Grippers on a robot arm take their air and signals from a panel on top of its forearm. Design that panel.
1. It fits a pocket 59 by 47 mm with 4.5 mm corners, 8 mm deep, and may stand up to 2 mm proud. A gasket under it closes to 0.8 mm.
2. M3 threads lie at the corners of a 50 by 38 mm rectangle on the pocket's centre.
3. Below is a window of 42 by 28 mm. All fittings underneath must pass it.
4. Four air passages at 5 bar each take an M5 fitting from above and another from below. Each has an 8 mm hexagon and 3.5 mm of thread.
5. One signal socket, M12 × 1, screws in from above; its thread is 7 mm long and its hexagon 14 mm.
6. Coolant, IP67; 800 a year.

The threads set the thickness. Two M5 fittings meet in each air passage and need 2 × 3.5 = 7 mm; the socket needs 7 mm too. I take 8 mm plate, which leaves 1 mm between the M5 ends. On its gasket the panel then stands 0.8 mm proud.

The outline is 58 by 46 mm, laser cut from 5052 aluminium with 4 mm corners. The holes are drilled and tapped on a mill, and the plate is painted.

I put the large socket at one end, 11 mm from the centre, and the four air ports in a 2 by 2 group at the other, at 3 and 14 mm along and 7 mm to each side. Their 11 and 14 mm pitches leave room between 8 mm hexagons, which are 9.2 mm across corners, and all lower fittings clear the window. Four 3.4 mm holes take the M3 screws.

The part in CadQuery (millimetres):

```python
"""Port plate."""

import cadquery as cq

CLEARANCE = {3: 3.4, 4: 4.5, 5: 5.5, 6: 6.6}
PORT = (58, 46)
PORT_HOLES = (50, 38)
PORT_T = 8
AIR_OUTLETS, SIGNAL_OUTLET = [(x, y) for x in (3, 14) for y in (-7, 7)], (-11, 0)
PANEL_THREAD = 12
AIR_THREAD = 5

result = (
    cq.Workplane("XY")
    .box(*PORT, PORT_T, centered=(True, True, False))
    .edges("|Z")
    .fillet(4)
    .faces(">Z")
    .workplane(origin=(0, 0, PORT_T))
    # screw holes
    .rarray(*PORT_HOLES, 2, 2)
    .hole(CLEARANCE[3])
    # air ports
    .pushPoints(AIR_OUTLETS)
    .hole(AIR_THREAD)
    # signal port
    .pushPoints([SIGNAL_OUTLET])
    .hole(PANEL_THREAD)
)
```
